A spray drone's body needs an upper deck that ties its four arm clamps together, carries the flight controller and leaves the power sockets below within reach. From the body's centre, each clamp lies on a 45 degree diagonal with M3 threads at 100 and 164 mm out, 15.5 mm either side of the diagonal; eight M3 spacers stand at (±101, ±30) and (±55, ±126) mm, the controller has holes on a 45 mm square at the centre and is up to 80 mm square, its cables drop down on both sides, and the power board below covers 84 x 64 mm, centred 112 mm to the rear. Each clamp pushes inward with up to 1.2 kN and can sit a few tenths of a millimetre out of place, a hood leaves 172 mm from the centre along each diagonal, and 400 are needed a year.

The load lies in the plane of the deck, so a flat plate does the job. I rout it from 3 mm phenolic laminate, which is light, insulates above the power board and needs no tooling.

Each corner reaches 169 mm out over its clamp. From there the load passes a neck 35 mm wide between two openings, 11 mm off the neck's middle. If the neck carries it alone, 1.2 kN gives 11 MPa of pressure and 22 MPa of bending.

The holes for the spacers and the controller are 3.4 mm, which lets an M3 screw sit 0.2 mm off centre. Clamps that are 0.3 or 0.4 mm out of place would miss that by 0.1 or 0.2 mm, so the 16 holes over the clamps are 3.8 mm, which allows 0.4 mm. A 5.7 mm button head that far off centre still covers its hole. A 76 x 56 mm opening at the rear reaches the power sockets, and the same opening is repeated at the front. Two openings of 36 x 96 mm pass the cables beside the controller and leave a 96 mm strip for it. The openings have 14 mm corners and the outline 5 mm corners, which keep cracks from starting. Between the corners the sides draw in to 216 mm, which saves weight. Buckling between the clamps remains to be tested.

The model, in build123d:

```python
"""Upper plate."""

from math import cos, radians, sin
from build123d import *

def polar(radius, angle, across=0):
    """The point at that radius on an arm's line, and so far to its left."""
    c, s = cos(radians(angle)), sin(radians(angle))
    return radius * c - across * s, radius * s + across * c


CLEAR = {2.5: 2.9, 3: 3.4, 5: 5.5}
ARM_ANGLES = (45, 135, 225, 315)
CLAMP_R, SEAT_PITCH = 132, 64
SEAT_T = 10
SEATS = (-SEAT_PITCH / 2, SEAT_PITCH / 2)
CLAMP_L = SEAT_PITCH + SEAT_T
CROWN_SCREW_Y = 15.5
CROWN_HOLE = 3.8  # lets a clamp sit 0.4 out of place
UPPER_T = 3
LOBE_R, LOBE_W, UPPER_WAIST = CLAMP_R + CLAMP_L / 2, 42, 108
HATCH_Y, HATCH_SIZE = 98, (76, 56)  # reaches the power sockets
VENT_AT, VENT_SIZE = ((-66, 0), (66, 0)), (36, 96)  # cable openings beside the controller
CONTROLLER_PITCH, OPENING_R, LOBE_CORNER = 45, 14, 5
STANDOFFS = [(sx * x, sy * y) for x, y in ((101, 30), (55, 126)) for sx in (1, -1) for sy in (1, -1)]
CROWN_BOLTS = [polar(CLAMP_R + x, a, y) for a in ARM_ANGLES for x in SEATS for y in (CROWN_SCREW_Y, -CROWN_SCREW_Y)]
UPPER_HOLES = STANDOFFS + [(sx * CONTROLLER_PITCH / 2, sy * CONTROLLER_PITCH / 2) for sx in (1, -1) for sy in (1, -1)]


def both_sides(half):
    """An outline that is symmetric about its second axis."""
    return half + [(-u, v) for u, v in half[::-1]]


def outline(plane, points, inset=0, radius=0):
    """A polygon on a plane, drawn in by inset and with round corners."""
    with BuildSketch(plane) as sketch:
        Polygon(*points, align=None)
        if inset:
            offset(amount=-inset, kind=Kind.INTERSECTION)
        if radius:
            fillet(sketch.vertices(), radius)
    return sketch.sketch


near, far = polar(LOBE_R, 45, -LOBE_W / 2), polar(LOBE_R, 45, LOBE_W / 2)
quarter = [(UPPER_WAIST, near[1] - near[0] + UPPER_WAIST), near, far]
with BuildPart() as plate:
    with BuildSketch():
        add(outline(Plane.XY, both_sides([(x, -y) for x, y in quarter[::-1]] + quarter), radius=LOBE_CORNER))
        with Locations((0, HATCH_Y), (0, -HATCH_Y)):
            RectangleRounded(*HATCH_SIZE, OPENING_R, mode=Mode.SUBTRACT)
        with Locations(*VENT_AT):
            RectangleRounded(*VENT_SIZE, OPENING_R, mode=Mode.SUBTRACT)
        with Locations(*UPPER_HOLES):
            Circle(CLEAR[3] / 2, mode=Mode.SUBTRACT)
        with Locations(*CROWN_BOLTS):
            Circle(CROWN_HOLE / 2, mode=Mode.SUBTRACT)
    extrude(amount=UPPER_T)

result = plate.part
```
